This is the one place where a launcher holds and pushes a 20 kg aircraft. Measure from the socket's rear face, which the ram's shoulder pushes on.

- The ram's steel spigot is 25.85 mm across and reaches 112 mm forward. Its shoulder is 32 mm across, with a 1.2 mm root fillet.
- In the aircraft, a 9 mm plywood frame with a 32.3 mm hole lies 95 to 104 mm ahead. A nylon housing follows, bored 32.2 mm from 95 to 20 mm ahead and 36.6 mm behind that.
- A hook 10 mm thick holds an 8 × 32 mm steel pin, 18 mm behind the face and 27 mm above the spigot's axis. The pin belongs to the aircraft.
- The launcher's fork straddles the pin's seat with a 21 mm gap and keeps the wings level.

While cocked, 5.3 kN pushes on the face and the hook holds it back. The shot brings 4.5 kN and 315 N·m of pitch. The spigot must slide out freely every time. 30 a year, outdoors.

The push on the rear face and the hook's pull should meet in one piece, so that a cocked launcher does not strain the aircraft. I turn the socket from 7075-T6 and mill two lugs from its rear flange.

The lugs hold the pin in the middle of their 17 mm depth, so the pull is nearly straight. Each is 4.9 mm thick. Beside the pin's hole they see 5,300 / (9 × 9.8) = 60 MPa in tension and 5,300 / (8 × 9.8) = 68 MPa under the pin. The slot between them is 10.6 mm for the hook. Over both they measure 20.4 mm, 0.3 mm clear of the fork on each side.

The body is a 32 mm sleeve bonded into frame and housing, and its length carries the pitching moment. A step to 36 mm bears on the housing.

The 26 mm bore has a 1.3 mm chamfer that clears the shoulder's fillet. It leaves the spigot 0.15 mm of play to slide out.

The model, in OpenSCAD:

```openscad
// Launch socket. The spigot pushes on its rear face and the hook pulls on the pin in its lugs, so that the cocked ram's 5.3 kN stay in this one piece.
//
// It is drawn along Z, which points aft, from its front end: the rear face lies at z = 116, and -Y points up.

$fn = 96;
eps = 0.01;

BARREL_Z = 178;
RAM_DROP = 17;
// the socket's front end, its flange and its rear face
SPIGOT_Z = BARREL_Z - RAM_DROP;
SPIGOT_D = 26;
SOCKET = [730, 826, 846];
FORK_GAP = 21;
FORK_PIN = [864, 188];
PIN_D = 8;
CATCH_SLOT = 10.6;

SOCKET_FLANGE_AT = SOCKET[1] - SOCKET[0];
SOCKET_L = SOCKET[2] - SOCKET[0];
SOCKET_D_OUT = SPIGOT_D + 10;
LUG_D = 72;
LUG_W = FORK_GAP - 0.6;
LUG_END = FORK_PIN[0] + PIN_D - SOCKET[0];
LUG_BORE = 38;
SOCKET_PROFILE = [
    [SPIGOT_D, 0],
    [SPIGOT_D + 5, 0],
    [SPIGOT_D + 6, 0.5],
    [SPIGOT_D + 6, SOCKET_FLANGE_AT],
    [SOCKET_D_OUT, SOCKET_FLANGE_AT],
    [LUG_D, SOCKET_L - 4],
    [LUG_D, LUG_END - 4],
    [LUG_D - 8, LUG_END],
    [LUG_BORE, LUG_END],
    [LUG_BORE, SOCKET_L],
    [SPIGOT_D + 2.6, SOCKET_L],
    [SPIGOT_D, SOCKET_L - 1.3]
];
LUG_PIN = [SPIGOT_Z - FORK_PIN[1], FORK_PIN[0] - SOCKET[0]];
LUG_FILLET = 6;

// A half section (diameter, length) turned about Z.
module turned(profile) {
    rotate_extrude()
        polygon([for (p = profile) [p[0] / 2, p[1]]]);
}

// The socket's round, and the strip on top of it from which its two lugs are cut.
module socket_section() {
    offset(r = -LUG_FILLET)
        offset(delta = LUG_FILLET)
            union() {
                circle(d = SOCKET_D_OUT);
                translate([-LUG_W / 2, -LUG_D / 2 - 1])
                    square([LUG_W, LUG_D / 2 + 1]);
            }
}

difference() {
    intersection() {
        turned(SOCKET_PROFILE);
        translate([0, 0, -eps])
            linear_extrude(LUG_END + 2 * eps)
                socket_section();
    }
    translate([-CATCH_SLOT / 2, -LUG_D, SOCKET_L])
        cube([CATCH_SLOT, LUG_D, LUG_END - SOCKET_L + eps]);
    translate([0, LUG_PIN[0], LUG_PIN[1]])
        rotate([0, 90, 0])
            cylinder(d = PIN_D, h = 2 * LUG_W, center = true);
}
```
